This part carries the cutting wire of a cheese slicer board, swings it down into the cheese and keeps it taut.

Datum: the pivot axis where the wire's plane crosses it. The board's end face is 57.5 mm from there. The part turns in a 6.5 mm blind bore that enters that face and ends 66 mm in. One loop of the 0.4 mm wire, 7 mm inside, hooks on at the datum and must not wander along the axis.

At 126 mm out, a ring with a 6.1 mm bore, 7 mm wide, sits on the part, its axis parallel to the pivot. It slides to centre the wire and turns to wind it on its 14 mm drum, which the wire leaves on the underside. An M5 stud with a flat tip, screwed radially through the ring, must lock it anywhere from 25 degrees below nominal to 40 above. Nominally the stud points away from the pivot, 1 degree below the line of the wire.

The wire pulls 45 N at rest and 160 N at worst. The ring then sees 2.7 N m, always in the sense that lowers the handle; the stud is tightened to about 750 N. Wet food, hand washing; 20,000 a year.

One 6 mm stainless 304 rod, bent into a U, is hinge, frame and spring together. Its legs are 67 mm from the wire to the middle of the span, so the span passes 6.5 mm clear of the board's end. At 160 N the span sees 160 x 67 / 21.2 = 505 MPa. That calls for cold-drawn rod with a yield of 650 MPa or more; its R8 bends are to be tried on samples. Bent square, the arm would not pull the wire at all at the ring's nominal angle, where 45 N is needed. Each bend is therefore left 1.3 degrees open, which sets the legs 2.7 mm further apart at the wire, and the fitted wire draws them parallel. The program draws the arm as bent, before the wire is on.

The pivot leg runs 8 mm past the wire, so the bore carries it on both sides. A neck 1 mm wide and 5 mm across holds the loop in place, and a 1 mm chamfer leads the tip through it.

With friction of 0.15, a stud on a round rod would hold only 750 x 0.15 x 6 mm = 0.7 N m. The other leg therefore has a flat, 15 mm long, whose lower edge is a ramp of R2.6, 0.7 mm off the axis. The load drives the stud up the ramp and wedges it. The flat's length lets the ring slide, and its end runs out in an R2 curve.

CAD program (CadQuery, mm):

```python
"""Arm."""

from math import asin, cos, degrees, radians, sin
import cadquery as cq

ROD_D, SPAN = 6, 126
ROD_CHAMFER = 1  # leads the pivot leg into the wire's loop
BEND_R = 8  # drawn rod would crack in a tight, creased bend
SPRING_OPEN = 1.3  # degrees that each bend is left open; drawn parallel, the legs pull the wire with 45 N
LEG = 67  # from the wire to the middle of the span
PIVOT_TIP, HANDLE_TIP = 8, 5  # each leg's length beyond the wire
NECK_D, NECK_W = 5, 1  # seats the wire's inner loop
FLAT_L, RUN_OUT_R = 15, 2  # from the leg's tip
RAMP_R, RAMP_OFFSET = 2.6, 0.7  # rises 15 degrees: too gently for tightening to turn the ring
TAKE_UP = 40  # degrees of ramp left above the stud, 5 mm of wire; 25 degrees lie below it
DRUM_D = 14
HANDLE_TILT = 1  # below the line of the wire
WIRE_D = 0.4
WRAP_R = (DRUM_D + WIRE_D) / 2
WIRE_SKEW = degrees(asin(WRAP_R / SPAN))  # the wire leaves the drum on its underside


def arm_path():
    """Pivot leg along Y, the wire's loop at y = 0; as bent, before the wire draws the legs parallel."""
    spread = radians(SPRING_OPEN)
    return (
        cq.Workplane("XY")
        .moveTo(0, -PIVOT_TIP)
        .lineTo(0, LEG - BEND_R)
        .tangentArcPoint((BEND_R * (1 - sin(spread)), BEND_R * cos(spread)))
        .polarLine(SPAN - 2 * BEND_R, SPRING_OPEN)
        .tangentArcPoint((BEND_R * (sin(spread) + cos(2 * spread)), BEND_R * (sin(2 * spread) - cos(spread))))
        .polarLine(LEG - BEND_R + HANDLE_TIP, 2 * SPRING_OPEN - 90)
        .wire()
    )


path = arm_path()
relief = (
    cq.Workplane("XZ", origin=(SPAN, -HANDLE_TIP, 0))
    .transformed(rotate=(0, 0, -WIRE_SKEW - HANDLE_TILT))
    .transformed(offset=(0, -RAMP_OFFSET, 0), rotate=(0, 0, TAKE_UP))  # the ramp's centre, X square to the flat
    .moveTo(0, -ROD_D)
    .lineTo(ROD_D, -ROD_D)
    .lineTo(ROD_D, ROD_D)
    .lineTo(RAMP_R, ROD_D)
    .lineTo(RAMP_R, 0)
    .threePointArc(
        (RAMP_R * cos(radians(45)), -RAMP_R * sin(radians(45))),
        (0, -RAMP_R),
    )
    .close()
    .extrude(-FLAT_L)
    .faces(">Y")
    .edges("%CIRCLE")
    .fillet(RUN_OUT_R)
    # goes with its leg as each bend opens about its centre
    .rotate((SPAN - BEND_R, LEG - BEND_R, 0), (SPAN - BEND_R, LEG - BEND_R, 1), SPRING_OPEN)
    .rotate((BEND_R, LEG - BEND_R, 0), (BEND_R, LEG - BEND_R, 1), SPRING_OPEN)
)
neck = (
    cq.Workplane("XZ")
    .circle(ROD_D)
    .circle(NECK_D / 2)
    .extrude(NECK_W / 2, both=True)
)
arm = (
    cq.Workplane("XZ", origin=(0, -PIVOT_TIP, 0))
    .circle(ROD_D / 2)
    .sweep(path)
    .faces("%PLANE")
    .edges()
    .chamfer(ROD_CHAMFER)
    .cut(neck)
    .cut(relief)
)

result = arm
```
